A radio-controlled contest robot carries its electronics low in its base, and this part holds them. Datum: x from the centre line, y rearward from the frame's front face.

- Hangs under two cross rails, whose undersides are level and span x ±130. Their M5 slots run along y 110 and y 510.
- Two driver boards, M3 holes on 100 x 50 mm, centred at (−62, 190) and (−62, 285). One controller, holes on 70 x 100 mm, at (64, 190). All stand on spacers and need air from below.
- Converter: M3 at (31, 345) and (101, 345).
- Radio receiver, 42 x 36 mm, stuck down at (−65, 375).
- Aerial mast, screwed from below at (−15, 392).
- A guard 3 mm thick and 135 mm long stands on edge from (106, 125) rearward.
- Motor leads pass down at (±22, 432).
- Keep x 50 to 90, y 415 to 480 free for switch wires.
- Load 0.5 kg, indoors. One a year.

The part is a large flat carrier with many holes, needed once, so I rout it from 4 mm plywood. Wood also insulates the boards from the frame.

It is 252 mm wide from y 100 to 405, where the boards are. Behind that only a 90 mm tail runs on to the rear rail, which leaves the switch wires their space. Two M5 holes at each rail carry it. Taken as a 90 mm strip over the full 400 mm span, it sags about 2 mm under 5 N at the middle, which the boards on their spacers tolerate.

Windows of 90 x 40 and 60 x 90 mm under the boards let air reach them. The guard stands in a groove 3.4 mm wide and 2 mm deep. The groove runs 2 mm past the guard at each end, so the cutter's round corners don't hold it up. Two 8 mm holes pass the motor leads.

The model, in FreeCAD:

```python
"""Deck."""

import FreeCAD as App
import Part
from FreeCAD import Vector

SECTION = 20
LENGTH = 520
HALF = SECTION / 2
TERMINAL_Y = 110
CLEAR_3 = 3.4
CLEAR_5 = 5.5
PLY, REBATE, GLUE_PLAY, ROUTER_R, GROOVE_R = 4, 2, 0.1, 2, 1.6  # rebates in the plywood
DECK_HALF, DECK_END, DECK_TAIL, DECK_FRONT_SCREWS, DECK_REAR_SCREWS = 126, 405, 45, 95, 30
BOARD_EDGE = 5
DRIVER_SIZE, DRIVERS_AT = (110, 60), [(-62, 190), (-62, 285)]
CONTROLLER_SIZE, CONTROLLER_AT = (80, 110), (64, 190)
GUARD_AT, GUARD_SIZE, GUARD_T = (106, 125), (135, 94), 3
CONVERTER_AT = (66, 345)
CONVERTER_EAR = 35
MAST_AT = (-15, 392)


def board_holes(size):
    return [(sx * (size[0] / 2 - BOARD_EDGE), sy * (size[1] / 2 - BOARD_EDGE)) for sx in (-1, 1) for sy in (-1, 1)]


def spread(centre, points):
    return [(centre[0] + x, centre[1] + y) for x, y in points]


def sized(d, points):
    return [(x, y, d) for x, y in points]


def rounded_box(x0, y0, z0, w, h, depth, r):
    """Box from its low corner, with its upright edges rounded."""
    box = Part.makeBox(w, h, depth, Vector(x0, y0, z0))
    upright = [e for e in box.Edges if abs(e.CenterOfMass.z - (z0 + depth / 2)) < 1e-4]
    return box.makeFillet(r, upright)


def panel(outline, holes=(), grooves=(), inside=(), windows=()):
    """Routed plywood: inside corners keep a radius; grooves (x0, x1, y0, y1) lie in the upper face."""
    points = [Vector(x, y, 0) for x, y in outline]
    part = Part.Face(Part.makePolygon(points + points[:1])).extrude(Vector(0, 0, PLY))
    if inside:
        corners = [points[k] + Vector(0, 0, PLY / 2) for k in inside]
        part = part.makeFillet(ROUTER_R, [e for e in part.Edges if any((e.CenterOfMass - c).Length < 1e-4 for c in corners)])
    cuts = [Part.makeCylinder(d / 2, PLY, Vector(x, y, 0)) for x, y, d in holes]
    for x, y, w, h in windows:
        cuts.append(rounded_box(x - w / 2, y - h / 2, 0, w, h, PLY, min(8, 0.4 * w)))
    for x0, x1, y0, y1 in grooves:
        cuts.append(rounded_box(x0, y0, PLY - REBATE, x1 - x0, y1 - y0, REBATE, GROOVE_R))
    return part.cut(cuts)


DECK_SCREWS = [(s * DECK_FRONT_SCREWS, TERMINAL_Y) for s in (-1, 1)], [(s * DECK_REAR_SCREWS, LENGTH - HALF) for s in (-1, 1)]
DRIVER_HOLES = [spread(at, board_holes(DRIVER_SIZE)) for at in DRIVERS_AT]
CONTROLLER_HOLES = spread(CONTROLLER_AT, board_holes(CONTROLLER_SIZE))
CONVERTER_HOLES = spread(CONVERTER_AT, [(-CONVERTER_EAR, 0), (CONVERTER_EAR, 0)])
MOTOR_LEAD_HOLES = [(s * 22, 432) for s in (-1, 1)]


def deck_grooves():
    x, y = GUARD_AT
    return [(x - 2 * GLUE_PLAY, x + GUARD_T + 2 * GLUE_PLAY, y - ROUTER_R, y + GUARD_SIZE[0] + ROUTER_R)]


w, t, front = DECK_HALF, DECK_TAIL, TERMINAL_Y - HALF
outline = [(-w, front), (w, front), (w, DECK_END), (t, DECK_END), (t, LENGTH), (-t, LENGTH), (-t, DECK_END), (-w, DECK_END)]
holes = sized(CLEAR_5, sum(DECK_SCREWS, [])) + sized(CLEAR_3, sum(DRIVER_HOLES, []) + CONTROLLER_HOLES + CONVERTER_HOLES + [MAST_AT]) + sized(8, MOTOR_LEAD_HOLES)
vents = [(*at, size[0] - 4 * BOARD_EDGE, size[1] - 4 * BOARD_EDGE) for at, size in [*[(at, DRIVER_SIZE) for at in DRIVERS_AT], (CONTROLLER_AT, CONTROLLER_SIZE)]]

result = panel(outline, holes, deck_grooves(), inside=(3, 6), windows=vents)
Part.show(result)
```
